This part closes the top of a wall-hung electrical box and gives the door seal a face to press on there. Measure from the front frame's face and the box's top face.

- Back and sides are one folded 0.76 mm DC01 sheet with 0.8 mm inside bends. The sides' inner faces are 228.5 mm apart; the back's is 79.2 mm behind the frame's face.
- The sides have a frame 19.5 mm wide, a neck 15 mm forward and a lip 6.5 mm outward. Frame and lip are cut at 45 degrees in the corners. The top continues all three.
- The door's foam presses on the lip at 17 kPa, over a length of 199 mm.

The box hangs outdoors in rain and dust, to IP65. The panel is earthed through its neighbours, at 0.1 ohm or less. Shell and door together have 0.25 m² of sheet and may weigh 2.2 kg. There is no money for a large mould or a deep-drawing tool. We need 4,000 a year.

Frame, neck and lip must run on from the sides without a step, so the panel is the same 0.76 mm DC01 with the same 0.8 mm bends. It is laser-cut and folded three times. In 1.5 mm steel, shell and door would weigh 0.25 x 7850 x 0.0015 = 2.9 kg, over the limit; in 0.76 mm they weigh 1.5 kg.

The flat fits between the sides and butts against the back. Its rear corners are rounded by 0.8 mm to follow the body's bends. In front, the frame and lip are mitred at 45 degrees. The neck is 191 mm long and ends against the necks of the sides.

All these seams are welded, which shuts out water and gives the earth path. Powder coat follows, so it covers the welds too.

On the wall the frame stands upright and the neck lies level, so rain that gets in behind the door's edge lands on the neck. Frame, neck and lip form a gutter there: the lip's edge stands 6.5 - 0.76 = 5.7 mm above its floor, and the water runs off at both ends, down along the necks of the sides. The foam's push on the lip is small: 0.017 x 6.5 x 199 = 22 N.

The model, in build123d:

```python
"""Top panel."""

from build123d import *

WIDTH = 230
DEPTH = 80
SHEET, BEND_R = 0.76, 0.8  # stock gauge for 0.8 sheet
CORNER = SHEET + BEND_R
FRAME, LIP_H, LIP_W = 19.5, 15, 6.5
CUT = Mode.SUBTRACT
RIM = [(SHEET / 2, SHEET / 2), (FRAME - SHEET / 2, SHEET / 2),
       (FRAME - SHEET / 2, SHEET / 2 - LIP_H), (FRAME - LIP_W, SHEET / 2 - LIP_H)]


def bent_strip(corners, thickness, radius):
    """Section of bent sheet, from the corners of its middle line."""
    with BuildSketch() as section:
        with BuildLine():
            FilletPolyline(*corners, radius=radius + thickness / 2)
        trace(line_width=thickness)
    return section.sketch


def outline(*corners):
    with BuildSketch() as shape:
        with BuildLine():
            Polyline(*corners, close=True)
        make_face()
    return shape.sketch


knee = FRAME - CORNER
mitre = [(0, 0), (CORNER, 0), (CORNER, CORNER), (knee, knee), (FRAME, knee), (FRAME, FRAME), (0, FRAME)]
with BuildPart() as panel:
    with BuildSketch(Plane.YZ):
        add(bent_strip([(y, -inset) for inset, y in [(SHEET / 2, DEPTH - SHEET)] + RIM], SHEET, BEND_R))
    extrude(amount=WIDTH / 2 - SHEET, both=True)
    fillet(panel.edges().filter_by(Axis.Z).group_by(Axis.Y)[-1], BEND_R)
    with BuildSketch(Plane.XZ.offset(-CORNER)):
        add(outline(*[(WIDTH / 2 - a, -b) for a, b in mitre]))
        mirror(about=Plane.YZ)
    extrude(amount=LIP_H + CORNER, mode=CUT)

result = panel.part
```
